This is the right side wall of a toy's body, which rears up about its rear pin. It joins nearly everything that moves. x is outward from the centre plane, places are (y rearward, z up from the floor), in mm.

| Neighbour | Place | Interface |
|---|---|---|
| Neck pin, flat on its end | 0, 49 | 4.6, to x 21.7 |
| Shoulder journal | 6, 35 | 8.4, x 27 to 37.7 |
| Hind leg's bores | 95, 35 | 6.0 to x 40.8, 4.4 to 42.3 |
| Lift lever's slot | 95, 35 | 4.4, x 17.1 to 20.1 |
| Back cover's holes | 45, 49.5; 85, 62 | 2.44 |
| Rear body pin, as neck pin | 123, 41 | to x 14.2 |
| Tail axle | 116, 56 | 3, to x 15 |
| Rear deck's screw | 116.5, 45.5 | head at x 31.4 |
| Hind leg's screw, 2.3 with washer head | 95, 35 | washer at x 42.5 |
| Screws into the neck and rear pins, 2.3 | 0, 49; 123, 41 | heads at x 23.3 and 15.8 |
| Chassis rim, carries the folded body | -8 to 12, 28.4 | x 28.0 to 29.2 |

The back cover brings 25 N down. Apart from the pivots, stay inside x 34 beside the legs. Indoor use, 200,000 a year.

Nearly every neighbour lies along x, so one ABS moulding drawn sideways can carry them all on a 1.6 mm skin.

A boss reaches inward to the neck pin, and a bracket on a bulkhead carries the rear pin. Each ends in a D-shaped socket 1.2 mm deep, so the pins can't turn with their screws. The shoulder bore is 8.6 mm and 10.3 long, which keeps the leg from wobbling. At the hip, one line serves both sides: an axle outward for the leg and a 4.2 mm pin inward for the lever. Two webs tie that pin to the bulkhead behind it.

The weak place is the waist at the notch near y 24, only 8.7 mm high. With 25 N shared by the two pegs, the front foot carries 12.4 N. At 18 mm that is 220 N mm, or about 11 MPa in the skin alone. Near y 40 the skin is 13 mm high, and 420 N mm makes about 9 MPa. A 1.3 mm rib runs along the waist. At the notch it lies near mid-height, so it stiffens the wall sideways but takes little of this stress. The foot stands under the shoulder, so the load goes straight down to the rim. Two small clips sit above the rib. They hold wires in the left wall and stay empty here, as this wall is its mirror image.

The part in CadQuery (millimetres):

```python
"""Flank right. Built as the left one and mirrored, so it lies at negative x: the brief's outward x is minus the program's."""

import math
import cadquery as cq

WALL = 1.5
DRAFT, FIT_DRAFT = 1.0, 0.55
PLAY = 0.2  # on the diameter of every moulded pivot
PILOT_D = 1.7
CLEAR_D = 2.6
BOSS_D = 4.6
HEAD_ROOM_D = 5.0
PEG_D = 2.5
PIVOT = (123, 41)
NECK = (0, 49)
SHOULDER = (6, 35)
HIP = (95, 35)
TAIL = (116, 56)
JOURNAL_D = 4.2
LIMB_PIVOT_D = 6.0
LEVER_T = 3.0
CRANK_T = 2.4
LEVER_X = 17.1
CRANK_X = 24.6
SHOULDER_D = 8.4
SHOULDER_BOSS_D = 11.6
KEY_X = (37.7, 41.4)
FLANK_X = 31.5
EAR_X = 20.3  # outer face of the head's ears
BRACKET_X = 13.0  # inner face of the flanks' rear brackets
BULKHEAD_Y = 112
TIE_D, TIE_FLAT, TIE_KEY, PIVOT_EYE_R = 4.6, 1.8, 1.2, 3.6  # neck pin and body pin, with a flat on each end
TAIL_AXLE_D, TAIL_AXLE = 3, 30  # a steel pin through the tail's root
ROOT_HALF = 11
COVER_PEGS, COVER_PEGS_X = [(45, 49.5), (85, 62)], (29.9, 27.2)
DECK_SCREW, DECK_SEAT_X = (116.5, 45.5), 31.4
HIP_SEAT_X = 42.5
HIP_STEP_X = 40.6  # the hip axle steps down here, and the leg's lip lies under the screw's washer
STOP_Z = 28.4
ARC = "arc"


def polar(centre, radius, angle):
    return centre[0] + radius * math.cos(math.radians(angle)), centre[1] + radius * math.sin(math.radians(angle))


def bearing(a, b):
    return math.degrees(math.atan2(b[1] - a[1], b[0] - a[0]))


def oblong(u0, u1, v0, v1):
    return [(u0, v0), (u1, v0), (u1, v1), (u0, v1)]


def level(outline, x, inset=0.0):
    """The lines and arcs of a (y, z) outline laid at x, moved inward by inset."""
    flat = [cq.Vector(x, p[0], p[1]) for p in outline]
    count = len(flat)
    turn = sum(a.cross(b).x for a, b in zip(flat, flat[1:] + flat[:1]))
    up = cq.Vector(math.copysign(1, turn), 0, 0)
    edges = []
    for k, p in enumerate(outline):
        if p[2:] == (ARC,):
            continue
        after = (k + 1) % count
        if outline[after][2:] == (ARC,):
            edges.append(cq.Edge.makeThreePointArc(flat[k], flat[after], flat[(k + 2) % count]))
        else:
            edges.append(cq.Edge.makeLine(flat[k], flat[after]))
    corners = []
    for before, edge in zip(edges[-1:] + edges[:-1], edges):
        n, m = up.cross(before.tangentAt(1)), up.cross(edge.tangentAt(0))
        corners.append(edge.startPoint() + (n + m) * (inset / (1 + n.dot(m))))
    ring = []
    for edge, a, b in zip(edges, corners, corners[1:] + corners[:1]):
        if edge.geomType() == "LINE":
            ring.append(cq.Edge.makeLine(a, b))
        else:
            middle = edge.positionAt(0.5) + up.cross(edge.tangentAt(0.5)) * inset
            ring.append(cq.Edge.makeThreePointArc(a, middle, b))
    return ring


def lofted(*levels):
    """A solid through levels."""
    faces = [cq.Face.makeFromWires(cq.Wire.assembleEdges(end)) for end in (levels[0], levels[-1])]
    for low, high in zip(levels, levels[1:]):
        for a, b in zip(low, high):
            if a.geomType() == "LINE":
                corners = [a.startPoint(), a.endPoint(), b.endPoint(), b.startPoint()]
                faces.append(cq.Face.makeFromWires(cq.Wire.makePolygon(corners, close=True)))
            else:
                faces.append(cq.Face.makeRuledSurface(a, b))
    return cq.Workplane(obj=cq.Solid.makeSolid(cq.Shell.makeShell(faces)))


def pad(outline, h0, h1, draft=DRAFT, bevel=0.0, inset=0.0):
    """An outline drawn from h0 to h1, narrowing by the draft, with a bevel at h1."""
    knee = h1 - math.copysign(bevel, h1 - h0)
    lean = inset + abs(knee - h0) * math.tan(math.radians(draft))
    levels = [level(outline, h0, inset), level(outline, knee, lean)]
    if bevel:
        levels.append(level(outline, h1, lean + bevel))
    return lofted(*levels)


def prism(outline, h0=0, h1=50):
    return cq.Workplane("YZ", origin=(h0, 0, 0)).polyline(outline).close().extrude(h1 - h0)


def strap(a, b, d, h0, h1):
    """A drafted rib of width d from a to b, with round ends."""
    return (
        cq.Workplane("YZ", origin=(h0, (a[0] + b[0]) / 2, (a[1] + b[1]) / 2))
        .slot2D(math.dist(a, b) + d, d, bearing(a, b))
        .extrude(h1 - h0, taper=FIT_DRAFT)
    )


def turning(at, profile):
    """A round feature at (y, z) from its (diameter, h) steps."""
    corners = [(profile[0][1], 0), *[(h, d / 2) for d, h in profile], (profile[-1][1], 0)]
    return cq.Workplane("XY", origin=(0, *at)).polyline(corners).close().revolve(360, (0, 0), (1, 0))


def post(at, d, h0, h1, draft=DRAFT, bevel=0.0):
    """A round boss, peg or hole of diameter d at h0, narrowing by the draft toward h1."""
    knee = h1 - math.copysign(bevel, h1 - h0)
    tip = d - 2 * abs(knee - h0) * math.tan(math.radians(draft))
    return turning(at, [(d, h0), (tip, knee), *([(tip - 2 * bevel, h1)] if bevel else [])])


def rod(at, d, h0, h1, bevel=0.0):
    return post(at, d, h0, h1, 0, bevel)


def hole(at, d, h0, h1, lead=0.3):
    """A hole with a lead-in at its mouth h0 and diameter d at h1. A deep one has draft."""
    mouth = d + 2 * (abs(h1 - h0) - lead) * math.tan(math.radians(FIT_DRAFT)) * (abs(h1 - h0) > 3)
    return turning(at, [(mouth + 2 * lead, h0), (mouth, h0 + math.copysign(lead, h1 - h0)), (d, h1)])


def pin_hole(at, d, h0, h1, lead=0.3):
    """A straight seat for a steel pin, with a lead-in at h0."""
    return turning(at, [(d + 2 * lead, h0), (d, h0 + math.copysign(lead, h1 - h0)), (d, h1)])


FLANK_TOP = [(23.5, 41.6), (36.6, 51.8), (41.8, 51.5), (57.3, 62.3), (66.7, 62.8), (73.4, 66), (102, 65.4), (BULKHEAD_Y - 0.3, 62)]
FLANK_SECTION = [(FLANK_X, 20), (FLANK_X, 50), (28.8, 62), (26.2, 66.4)]
WIRE_D, LOOM_PITCH, LOOM_X, LOOM_Z, LOOM_CLIPS_Y = 1.0, 1.1, 28.6, 44.6, (76, 55)  # four wires inside the left flank; none run in the right one
WAIST_RIB, WAIST_RIB_X, RIB_T = (14.4, 37), 22.5, 1.3  # its front end, which also stops a crank that has slipped
SILL_Y, SILL_Z = (35, 80), LOOM_Z - 3 * LOOM_PITCH - (WIRE_D + RIB_T) / 2  # the rib runs out along the lower edge as a sill, on which the wires lie
TIE_SEAT = TIE_KEY + 1.6  # from a flank's inner face to the head of a tie pin's screw


def tie_socket(centre):
    """Keeps a tie pin from turning with its screws."""
    r = TIE_D / 2 + 0.07
    a = math.degrees(math.asin((TIE_FLAT + 0.07) / r))
    return [polar(centre, r, 180 - a), (*polar(centre, r, 270), ARC), polar(centre, r, a)]


def flank_skin(inset):
    """What lies inside the flank's outer face, less inset."""
    section = [(0, 20), *[(x - inset, z) for x, z in FLANK_SECTION], (0, 66.4)]
    return cq.Workplane("XZ", origin=(0, -20, 0)).polyline(section).close().extrude(-160)


bracket = [
    (BULKHEAD_Y - 1.5, 39.1), (114, 39.1), (119, 37.6),
    polar(PIVOT, PIVOT_EYE_R, 265), (*polar(PIVOT, PIVOT_EYE_R, 340), ARC), polar(PIVOT, PIVOT_EYE_R, 90),
    (122.4, 44.7),
    polar(TAIL, 3.7, 20), (*polar(TAIL, 3.7, 60), ARC), polar(TAIL, 3.7, 100),
    (BULKHEAD_Y + 0.5, 59), (BULKHEAD_Y - 1.5, 59),
]
ridge = [WAIST_RIB, *[(y, SILL_Z) for y in SILL_Y]]
waist = [(y, z + s * RIB_T / 2) for s in (1, -1) for y, z in ridge[::s]]
bearing_x = CRANK_X + CRANK_T + PLAY
panel = [(43, 40.4), (50, 43.4), (59.5, 43.5), (64.6, 50.1), (80, 50.3), (80, 40.4)]
reliefs = [
    [(54.8, 45.4), (56.4, 45.4), (68, 58.6), (66.6, 58.8)],
    [(54.4, 55), (55.2, 55.8), (62, 52.4), (61.2, 51.6)],
    [(25, 41.4), (37, 50.8), (42, 50.5), (56, 60.3), (56.6, 59.4), (42.6, 48.4), (37.6, 48.4), (26, 39.6)],
]

part = (
    cq.Workplane("YZ")
    .moveTo(*polar(NECK, 3.9, 100))
    .threePointArc(polar(NECK, 3.9, 150), polar(NECK, 3.9, 200))
    .lineTo(0, 35)
    .threePointArc((1.8, 30.8), (6, 29))
    .polyline(
        [(27.8, 34.5), (35.4, 38.5), (84, 38.8), (91, 30.4), (99, 30.4), (BULKHEAD_Y - 0.3, 38.5), *FLANK_TOP[::-1], (12, 47)],
        includeCurrent=True,
    )
    .close()
    .extrude(40)
    .edges("|X")
    .edges(cq.selectors.NearestToPointSelector((20, *FLANK_TOP[0])))
    .fillet(3)
    .intersect(flank_skin(0).cut(flank_skin(WALL + 0.1)))
)

# Raised panel, rib and stripe ledge
part = part.union(pad(panel, FLANK_X - 1, FLANK_X + 0.7, bevel=0.6))
for relief in reliefs:
    part = part.union(prism(relief).intersect(flank_skin(-0.5).cut(flank_skin(1))))

# Bulkhead and bracket for the body pin and the tail
bulkhead = lofted(
    level(oblong(BULKHEAD_Y - 1.9, BULKHEAD_Y - 0.3, 38.8, 59.3), FLANK_X - 0.5),
    level(oblong(BULKHEAD_Y - 1.6, BULKHEAD_Y, 39, 59.1), BRACKET_X),
)
part = (
    part.union(bulkhead.intersect(flank_skin(0.5)))
    .union(pad(bracket, BRACKET_X + 1.6, BRACKET_X))
    .union(post(TAIL, 6.8, BRACKET_X + 1, ROOT_HALF + PLAY))
    .union(post(TAIL, 5.6, BRACKET_X + 1, TAIL_AXLE / 2 + 1))
    .union(post(DECK_SCREW, BOSS_D + 0.6, BRACKET_X + 1, DECK_SEAT_X - 1.6, draft=0.8))
    .union(post(PIVOT, 2 * PIVOT_EYE_R - 0.2, BRACKET_X + 1, BRACKET_X + TIE_SEAT))
)
for z in (39.9, 45.6):  # webs from the lift pin to the bulkhead
    part = part.union(strap(HIP, (BULKHEAD_Y - 1.1, z), 1.5, FLANK_X - 0.5, LEVER_X + LEVER_T + 0.5))

# Ribs across the waist and from the shoulder to the neck, and the foot that stands on the tub in the car's pose
waist_room = (
    cq.Workplane("XY")
    .polyline([(WAIST_RIB_X - 1, 0), (WAIST_RIB_X - 1, 42), (LOOM_X - 1.6, 64), (LOOM_X - 0.8, 90), (FLANK_X, 90), (FLANK_X, 0)])
    .close()
    .extrude(80)
)
part = part.union(pad(waist, FLANK_X - 0.5, WAIST_RIB_X, FIT_DRAFT).intersect(waist_room))
for end in (NECK, WAIST_RIB):
    part = part.union(strap(SHOULDER, end, RIB_T, FLANK_X - 0.5, bearing_x + PLAY))
part = part.union(prism(oblong(SHOULDER[0] - 3, SHOULDER[0] + 3, STOP_Z, SHOULDER[1]), bearing_x + PLAY, FLANK_X - 0.5))

# Neck boss, shoulder bearing, hip axle with the lift pin behind it, pegs for the back cover
lift_pin = [
    (8, FLANK_X - 0.5),
    (5.6, LEVER_X + LEVER_T + 0.3),
    (JOURNAL_D, LEVER_X + LEVER_T + 0.3),
    (JOURNAL_D, LEVER_X + 0.5),
    (JOURNAL_D - 1, LEVER_X),
]
part = (
    part.union(post(NECK, 7.4, FLANK_X - 0.5, EAR_X + 0.2))
    .union(post(SHOULDER, SHOULDER_BOSS_D, FLANK_X - 0.5, bearing_x, FIT_DRAFT))
    .union(post(SHOULDER, SHOULDER_BOSS_D, FLANK_X - 0.5, KEY_X[0] - PLAY, FIT_DRAFT))
    .union(post(HIP, LIMB_PIVOT_D, FLANK_X - 0.5, HIP_STEP_X, FIT_DRAFT, 0.3))
    .union(rod(HIP, JOURNAL_D, HIP_STEP_X - 1, HIP_SEAT_X, 0.2))
    .union(turning(HIP, lift_pin))
)
for at, x in zip(COVER_PEGS, COVER_PEGS_X):
    part = part.union(rod(at, PEG_D, x + 0.5, x - 2.2, 0.3))

# Clips that press the wires on the sill
for y in LOOM_CLIPS_Y:
    clip = oblong(y - 2, y + 2, LOOM_Z + WIRE_D / 2, LOOM_Z + WIRE_D / 2 + 1)
    part = part.union(pad(clip, FLANK_X - 0.5, LOOM_X - 0.8, FIT_DRAFT, 0.2))

part = (
    part.cut(post(NECK, HEAD_ROOM_D + 0.2, FLANK_X + 1, EAR_X + 0.2 + TIE_SEAT))
    .cut(rod(NECK, CLEAR_D, 19, 24))
    .cut(hole(SHOULDER, SHOULDER_D + PLAY, bearing_x, KEY_X[0]))
    .cut(hole(HIP, PILOT_D, HIP_SEAT_X, 31))
    .cut(post(HIP, 2.2, LEVER_X - 1, 29.5, draft=0.5))
    .cut(rod(PIVOT, CLEAR_D, 12, 17))
    .cut(hole(DECK_SCREW, PILOT_D, DECK_SEAT_X - 1.6, 15.4))
    .cut(pin_hole(TAIL, TAIL_AXLE_D + 0.05, ROOT_HALF + PLAY, TAIL_AXLE / 2 + 0.05))
)
for at, x in ((PIVOT, BRACKET_X), (NECK, EAR_X + PLAY)):
    for depth, draft, wide in ((TIE_KEY, DRAFT, 0), (0.4, 45, 0.45)):
        part = part.cut(pad(tie_socket(at), x - 0.1, x + depth, draft, inset=-wide))

result = part.mirror("YZ")
```
